- Purpose: hold one 6.4 kg sealed battery down and endwise in a small vehicle; allow 0.3 g along the battery's length.
- Battery: 181 mm long, 77 mm wide, 167 mm high; cases vary by 1 mm either way. It stands on a tray that holds its long sides.
- Datum: centre of the tray's floor. M5 threads lie under it at ±108 mm along the battery's length.
- Live poles near both ends of the top begin 25 mm to one side of the centre line.
- Foam is available: 12 mm for the top, working at 8 mm, and 5 mm for the ends, working at 3.5 mm.
- Headroom: 203 mm above the datum.
- The battery must come out upward with hand tools. 80 a year.

Foam takes up the variation in the cases, so the strap itself can be stiff and of fixed size: 181 + 2 x 3.5 = 188 mm inside and 167 + 8 = 175 mm high. It is a top hat bent from 35 x 4 mm flat bar in 5052-H32, at a 4 mm inside radius. Handbooks advise about 6 mm for this temper and thickness, so it needs a trial bend. Bar needs no cutting along its edges.

The width is limited by the poles. At 35 mm the strap reaches 17.5 mm from the centre line, and 7.5 mm of air stays between bare metal and the nearest pole.

Feet 20 mm long turn outward over the threads, each with one 6.6 mm hole, so two screws free the battery from above.

At 0.3 g the battery pushes with 19 N. If one leg took that alone at half the battery's height, it would see 19 x 84 / 93 mm³ = 17 MPa.

CAD program (OpenSCAD, mm):

```openscad
// Battery strap.

$fn = 96;

CLEAR = 6.6;  // M6, ISO 273 medium
BATTERY_L = 181;
BATTERY_H = 167;
LINER_T = 5;
LINER_SQUEEZE = 1.5;
BATTERY_ROOM = 2 * (LINER_T - LINER_SQUEEZE);
PAD_T = 12;
PAD_SQUEEZE = 4;
STRAP_SPAN = BATTERY_L + BATTERY_ROOM;
STRAP_W = 35;
STRAP_T = 4;
STRAP_FOOT = 20;
STRAP_SCREW_X = 108;
STRAP_H = BATTERY_H + PAD_T - PAD_SQUEEZE;
eps = 0.1;

// Points of a quarter circle or other arc, from one angle to another.
function arc(centre, r, from, to, n = $fn / 4) =
    [for (i = [0:n]) let (w = from + (to - from) * i / n) centre + r * [cos(w), sin(w)]];

// A top hat of sheet on y = 0, span wide and height high inside, bent at a radius of one thickness.
module hat_section(span, height, foot, t) {
    a = span / 2;
    b = span / 2 + t;
    top_bend = [a - t, height - t];
    foot_bend = [b + t, 2 * t];
    half = concat(
        [[0, height]],
        arc(top_bend, t, 90, 0),
        arc(foot_bend, 2 * t, 180, 270),
        [[b + foot, 0], [b + foot, t]],
        arc(foot_bend, t, 270, 180),
        arc(top_bend, 2 * t, 0, 90),
        [[0, height + t]]
    );
    union() {
        polygon(half);
        mirror([1, 0]) polygon(half);
    }
}

difference() {
    rotate([90, 0, 0])
        linear_extrude(STRAP_W, center = true)
            hat_section(STRAP_SPAN, STRAP_H, STRAP_FOOT, STRAP_T);
    for (x = [-STRAP_SCREW_X, STRAP_SCREW_X])
        translate([x, 0, -eps])
            cylinder(d = CLEAR, h = STRAP_T + 2 * eps);
}
```
